- One of four soft mounts between a quadcopter's frame plate and the carrier of its camera. It keeps the propellers' shake out of the picture.
- Heights are from the frame plate's underside.
- Frame plate: 2 mm thick, hole 3.5 mm, slightly chamfered on top.
- Above it, from 6.3 to 9.0 mm, lie two stacked parts with a common 3.5 mm hole, countersunk below to 4.3 mm.
- Fitted first into the upper parts from below, then into the plate from above. No glue; it must come out again for repairs.
- The floating mass is about 20 g. This mount is one of the front pair, which stands nearer the camera's centre of mass and is far stiffer than the rear pair. In a knock of ten times the weight, 2 N, the front pair can take nearly all of it, so each of the two sees up to 1 N, in any direction.
- Indoors, 5 to 35 °C.
- Two of these a craft: 2,000 a year.

Silicone stays soft over the whole temperature range and stretches far enough to be pulled through a hole smaller than itself. The part is round, so a simple compression mould makes it.

Between the plates sits a ball 5.6 mm thick and 4.3 mm high, with a 2 mm bore that softens it. Necks of 3.5 mm fill both holes. A straight pull in a knock puts only 1 / 6.5 = 0.15 MPa on them. A sideways knock bends them more: with half the ball's height as lever and a section modulus of 3.8 mm³, 1 × 2.15 / 3.8 = 0.57 MPa. Moulded silicone tears at about 6 MPa or more, so the necks hold.

The upper head is 4.8 mm wide and hollow, so it folds through its hole from below and opens on top. The lower foot is a cone, 2.7 mm at its tip and 4.3 mm at its barb. The bore ends blind 1.2 mm below the plate's underside. A blunt pin pushed into it stretches the cone, which thins it and draws it through the plate. The ball itself never has to pass a hole.

CAD program (build123d, mm):

```python
"""Front damper. A hollow damping ball; Z is measured from the plate's underside. Its head folds through the two stacked upper parts from below.
A blunt pin in the blind bore then stretches the foot's cone through the plate. The ball passes no hole."""

from build123d import *

PLATE_Z, PLATE_T = 21, 2
CARRIER_Z = 28.5
CARRIER_T = 1.5
CHEEK_FOOT = 1.2
FRONT_NECK = 3.5
DAMPER_BORE = 2
DAMPER_BALL, DAMPER_HEAD, DAMPER_HEAD_H = 5.6, 4.8, 1.8
DAMPER_BARB = 0.4
DAMPER_CONE = 2
BORE_FLOOR = 1.2


def outline(corners, plane=Plane.XY):
    """A closed outline through corners (x, y, radius)."""
    with BuildSketch(plane) as sketch:
        with BuildLine():
            FilletPolyline([c[:2] for c in corners], radius=[c[2] for c in corners], close=True)
        make_face()
    return sketch.sketch


neck, ball, head, foot, bore = FRONT_NECK / 2, DAMPER_BALL / 2, DAMPER_HEAD / 2, FRONT_NECK / 2 + DAMPER_BARB, DAMPER_BORE / 2
ball_top, top = CARRIER_Z - CHEEK_FOOT - PLATE_Z, CARRIER_Z + CARRIER_T - PLATE_Z
with BuildPart() as damper:
    revolve(outline([(0, -DAMPER_CONE, 0), (neck - 0.4, -DAMPER_CONE, 0.4), (foot, -0.3, 0), (foot, 0, 0), (neck, 0, 0), (neck, PLATE_T, 0), (ball, PLATE_T, 0.6), (ball, ball_top, 0.6),
                     (neck, ball_top, 0), (neck, top, 0), (head, top, 0), (head, top + DAMPER_HEAD_H, 0.6), (bore, top + DAMPER_HEAD_H, 0), (bore, -BORE_FLOOR, 0), (0, -BORE_FLOOR, 0)], Plane.XZ))

result = damper.part
```
